This is the fixed body of an optical encoder. Heights are from the motor bracket's rear face, x and y from the shaft's axis.

- Two bearings, 24 mm outside, at 2.5–7.5 and 9.5–14.5 mm, with a spring between. The rear one needs a stop.
- Behind them turns a 21 mm collar (15–16.5 mm), then a 46 mm glass disc from 16.5 mm.
- Lamp: 4.7 mm can, 6 mm high, foot at 9.5 mm, at x = 20; its legs leave outward.
- Board underside at 19.1 mm: three M3 screws on a 57 mm circle at 100°, 210° and 330°.
- A spring plate, top at 3.8 mm, with a 33 mm hole: two M3 screws from below at (±24, 14). Touch it only there.
- A driver must reach screws at (14, ±24).
- Cover wall at 36 mm radius.

The disc-to-sensor gap is 0.6 mm. About 87 °C; 8,000 a year.

Bearings, lamp, board and spring all need places on one body, which suits a die casting in A380. Only the posts' tops, the spring's pads, the bearing bore and the screw holes are machined; the first three have 0.5 mm of stock.

A 2.5 mm plate, 64 mm across, carries a 30 mm central boss, which passes through the spring's 33 mm hole. The bearing bore is 24.02 mm, for retaining compound. It ends in a 22 mm lip that stops the rear ring and clears the turning collar by 0.5 mm.

Three posts, 6.8 mm at the foot, stand outside the disc and are milled to the board's height. The bearing bore is then turned with the posts against the chuck, which keeps the board square to the disc.

The lamp's socket grows out of the boss and is slotted outward for the legs. Two pads meet the spring, and the plate stays 0.7 mm above it elsewhere. Two 8.4 mm notches in the rim admit the driver.

The model, in CadQuery:

```python
"""Encoder base. The motor bracket's rear face is at z = 168.5, and z runs to the rear, so take 168.5 off each z for the height over that face."""

import math
import cadquery as cq

LEAD_IN = 0.5  # chamfer of bores, spigots and seats
TAPS = {3: (0.5, 3.4), 4: (0.7, 4.5), 6: (1, 6.6), 8: (1.25, 9)}  # thread: pitch, clearance hole
DRILL_POINT = 140
CAST_DRAFT = 1.5
DIE_DRAFT_IN = 2
ENCODER_BEARING = (15, 24, 5, 17.9, 2.4)
ENCODER_BEARINGS_Z = (171, 178)
ENCODER_SEAT_PLAY = 0.02
ENCODER_SHOULDER_Z = ENCODER_BEARINGS_Z[1] + ENCODER_BEARING[2]
COUPLING_Z = 172
COUPLING_T = 0.3
COUPLING_OD = 44
ARM_AT = 24
EYE_AT = 14
EYE_D = 7
BASE_SCREWS = [(EYE_AT, ARM_AT), (EYE_AT, -ARM_AT)]  # into the rear bracket; they aren't opposite, so the unit goes on one way only
COUPLING_SCREWS = [(ARM_AT, EYE_AT), (-ARM_AT, EYE_AT)]  # into the encoder's base
BASE_Z, BASE_D, BASE_T, BASE_BOSS_D, BASE_LIP_D, BASE_PAD_TOP, BASE_STOCK = 173, 64, 2.5, 30, 22, 178, 0.5
BASE_BOSS_Z, BASE_BOSS_END, BASE_PAD_Z, DRIVER_WAY = ENCODER_BEARINGS_Z[0] - LEAD_IN, ENCODER_SHOULDER_Z + 1.2, COUPLING_Z + COUPLING_T, 8.4
POST_CIRCLE, POST_ANGLES, POST_D, POST_TAP_DEPTH = 57, (100, 210, 330), 6.8, 6  # unevenly spaced, so the board goes on one way only
TRACK_R = 20
GLUE_PLAY = 0.05
LAMP_Z = 178
LAMP_D = 4.7
LAMP_BOSS_D = 8.5
LAMP_BOSS_TOP = 182
LAMP_SLOT = 4
BOARD_Z = 187.6
BOARD_D = 66


def tan(degrees):
    return math.tan(math.radians(degrees))


def polar(radius, degrees):
    return radius * math.cos(math.radians(degrees)), radius * math.sin(math.radians(degrees))


def level(z):
    """A workplane across the axis at this height."""
    return cq.Workplane("XY", origin=(0, 0, z))


def turned(points):
    """The body of revolution about z with this outline of (diameter, z)."""
    return cq.Workplane("XZ").polyline([(d / 2, z) for d, z in points]).close().revolve(360, (0, 0, 0), (0, 1, 0))


def drilled_depth(thread, depth):
    """A blind hole runs three pitches past its thread; this is to the drill's point."""
    pitch = TAPS[thread][0]
    return depth + 3 * pitch + (thread - pitch) / 2 / tan(DRILL_POINT / 2)


def tapped(thread, depth):
    """A blind tapped hole from z = 0 downward."""
    pitch = TAPS[thread][0]
    core, floor = thread - pitch, -depth - 3 * pitch
    return turned([(0, 0), (thread, 0), (thread, -depth), (core, -depth), (core, floor), (0, -drilled_depth(thread, depth))])


POSTS = [polar(POST_CIRCLE / 2, angle) for angle in POST_ANGLES]


def spokes(places, width, length):
    """A round-ended bar from each place, away from the axis."""
    middles = [
        cq.Location(cq.Vector(x, y, 0), cq.Vector(0, 0, 1), math.degrees(math.atan2(y, x))) * cq.Location(cq.Vector(length / 2, 0, 0))
        for x, y in places
    ]
    return cq.Sketch().push(middles).slot(length, width)


BASE_SEAT_D, BASE_TOP = ENCODER_BEARING[1] + ENCODER_SEAT_PLAY, BASE_Z + BASE_T
BASE_BORE = [(BASE_SEAT_D + 2 * LEAD_IN, BASE_BOSS_Z), (BASE_SEAT_D, BASE_BOSS_Z + LEAD_IN), (BASE_SEAT_D, ENCODER_SHOULDER_Z), (BASE_LIP_D, ENCODER_SHOULDER_Z), (BASE_LIP_D, BASE_BOSS_END)]


def base_core():
    """What the die leaves hollow for the two bearings."""
    mouth, floor = BASE_SEAT_D - 2 * BASE_STOCK, ENCODER_SHOULDER_Z - BASE_STOCK
    lip = BASE_LIP_D - 2 * BASE_STOCK
    return turned([(0, BASE_BOSS_Z), (mouth, BASE_BOSS_Z), (mouth - 2 * (floor - BASE_BOSS_Z) * tan(DIE_DRAFT_IN), floor), (lip, floor), (lip - 0.2, BASE_BOSS_END), (0, BASE_BOSS_END)])


def base_casting():
    """A plate with the bearings' boss, three posts for the board, a socket for the lamp and two pads for the coupling."""
    base = level(BASE_Z).circle(BASE_D / 2).extrude(BASE_T, taper=DIE_DRAFT_IN)
    base = base.cut(level(BASE_Z).placeSketch(spokes(BASE_SCREWS, DRIVER_WAY, DRIVER_WAY)).extrude(BASE_T, taper=-DIE_DRAFT_IN))
    for places, d, z, end in (([(0, 0)], BASE_BOSS_D, BASE_Z, BASE_BOSS_Z), ([(0, 0)], BASE_BOSS_D, BASE_TOP, BASE_BOSS_END),
                              (COUPLING_SCREWS, EYE_D, BASE_Z, BASE_PAD_Z - BASE_STOCK), (COUPLING_SCREWS, EYE_D, BASE_TOP, BASE_PAD_TOP),
                              (POSTS, POST_D, BASE_TOP, BOARD_Z + BASE_STOCK)):
        base = base.union(level(z).pushPoints(places).circle(d / 2).extrude(end - z, taper=CAST_DRAFT))
    # the lamp's socket grows out of the boss
    socket = level(BASE_TOP).center(TRACK_R / 2, 0).slot2D(TRACK_R + LAMP_BOSS_D, LAMP_BOSS_D).extrude(LAMP_BOSS_TOP - BASE_TOP, taper=CAST_DRAFT)
    lamp = cq.Solid.makeCone(LAMP_D / 2 + GLUE_PLAY, LAMP_D / 2 + 4 * GLUE_PLAY, LAMP_BOSS_TOP - LAMP_Z, pnt=cq.Vector(TRACK_R, 0, LAMP_Z))
    # way for the lamp's legs
    legs = level(BASE_TOP).placeSketch(spokes([(TRACK_R, 0)], LAMP_SLOT, LAMP_BOSS_D / 2)).extrude(LAMP_BOSS_TOP - BASE_TOP, taper=-DIE_DRAFT_IN)
    return base.union(socket).cut(base_core()).cut(cq.Workplane(obj=lamp)).cut(legs)


base = (
    base_casting()
    .intersect(turned([(0, BASE_BOSS_Z), (COUPLING_OD, BASE_BOSS_Z), (COUPLING_OD, BASE_PAD_Z), (BOARD_D, BASE_PAD_Z), (BOARD_D, BOARD_Z), (0, BOARD_Z)]))
    .cut(turned([(0, BASE_BOSS_Z), *BASE_BORE, (0, BASE_BOSS_END)]))
    .copyWorkplane(level(BASE_PAD_TOP))
    .pushPoints(COUPLING_SCREWS)
    .hole(3)
)
for x, y in POSTS:
    base = base.cut(tapped(3, POST_TAP_DEPTH).translate((x, y, BOARD_Z)))

result = base
```
